Seal a small clear window into the lid of a drive that gets hosed down (IP65). The window is held only by four small plastic snap catches, so they must bear the seal's push for years in a warm housing.

Taken from the window's centre and the seat's floor:
- Seat in the lid: 37.2 x 22.4 mm outside, with an opening of 32.8 x 18 mm inside it.
- In the middle of each long side the seat has a pocket 3 mm wide that reaches 1.5 mm further out.
- The window's underside comes to rest 1.50 to 1.55 mm above the seat's floor.

The seal is laid in by hand before the window is pressed down, and must not slip into the opening. 6,000 a year, one per drive.

The catches set the limit, so the rubber has to be soft: silicone of 30 Shore A, which also keeps its spring in the heat. It is pressed and cured in a shut mould as one closed frame, with no joint to leak.

The frame is 1.9 mm high. With the window down it is squeezed by 0.35 to 0.4 mm, about 20 %.

The outside measures 36.4 x 21.6 mm and the band is 1.7 mm wide. That leaves 0.4 mm to the seat's outer wall, where the squeezed rubber can go, and keeps the inner edge just outside the opening.

A lug 2.2 mm wide on each long side drops into the seat's pocket. The two lugs keep the soft frame from creeping lengthwise, with 0.4 mm of play each way. Alone they don't keep it out of the opening: lug and pocket are half-round, so a lug slides freely inward, and the frame's inner edge has less than 0.1 mm to go before it hangs over. A drop of neutral-curing silicone adhesive, about 1 mm across, therefore goes into each pocket before the lug does, and cures before the window is pressed down. The lug is pushed out to the pocket's end, which centres it and sets the frame's inner edge there over 0.3 mm clear of the opening; at that spot the squeezed rubber spreads inward instead. The adhesive is an alkoxy type, as the oxime types can crack the window's polycarbonate catches. Once cured, it holds the long sides out while the window goes on, and lies outside the band that seals.

The model, in FreeCAD:

```python
"""Window gasket, in the drive's axes: x runs along the window's long side, z up out of the lid.

The window's centre is at x = 0, y = 100, and the seat's floor at z = 103.9.
"""

import math

import FreeCAD as App
import Part
from FreeCAD import Vector

DRAFT = 1
SEAL_GROOVE_H = 1.5
GASKET_H = 1.9
HEIGHT = 107
WINDOW_Y = 100
WINDOW_T = 1.6
WINDOW_SEAL = (36.4, 21.6)
WINDOW_SEAL_W = 1.7
WINDOW_LUG_D = 2.2  # lugs that place the gasket, each glued at the end of its pocket


def rounded(size, radius, z, grow=0, lug=()):
    """A rounded rectangle around the window's centre, with the lug's segments in each long side."""
    x, y, r = size[0] / 2 + grow, size[1] / 2 + grow, radius + grow
    k = r * (1 - math.sqrt(0.5))
    if lug:
        side = [[(x - r, y), lug[0][0]], *lug, [lug[-1][-1], (r - x, y)]]
    else:
        side = [[(x - r, y), (r - x, y)]]
    half = [
        [(x, r - y), (x, y - r)],
        [(x, y - r), (x - k, y - k), (x - r, y)],
        *side,
        [(r - x, y), (k - x, y - k), (-x, y - r)],
    ]
    edges = []
    for sign in (1, -1):
        for segment in half:
            points = [Vector(sign * px, WINDOW_Y + sign * py, z) for px, py in segment]
            curve = Part.Arc(*points) if len(points) == 3 else Part.LineSegment(*points)
            edges.append(curve.toShape())
    return Part.Wire(edges)


def window_seal(z, grow=0):
    """The outline of the window's gasket, with a lug on each long side."""
    r = WINDOW_LUG_D / 2 + grow
    y = WINDOW_SEAL[1] / 2 + grow
    tip = WINDOW_SEAL[1] / 2 + 0.4
    lug = [
        [(r, y), (r, tip)],
        [(r, tip), (0, tip + r), (-r, tip)],
        [(-r, tip), (-r, y)],
    ]
    return rounded(WINDOW_SEAL, 2, z, grow, lug)


z = HEIGHT - WINDOW_T - SEAL_GROOVE_H
taper = GASKET_H * math.tan(math.radians(DRAFT))

# the outside narrows upwards, the opening downwards
outside = Part.makeLoft([window_seal(z), window_seal(z + GASKET_H, -taper)], True, True)
opening = Part.makeLoft(
    [
        rounded(WINDOW_SEAL, 2.6, z, -WINDOW_SEAL_W - taper),
        rounded(WINDOW_SEAL, 2.6, z + GASKET_H, -WINDOW_SEAL_W),
    ],
    True,
    True,
)
gasket = outside.cut(opening)

result = gasket
Part.show(result)
```
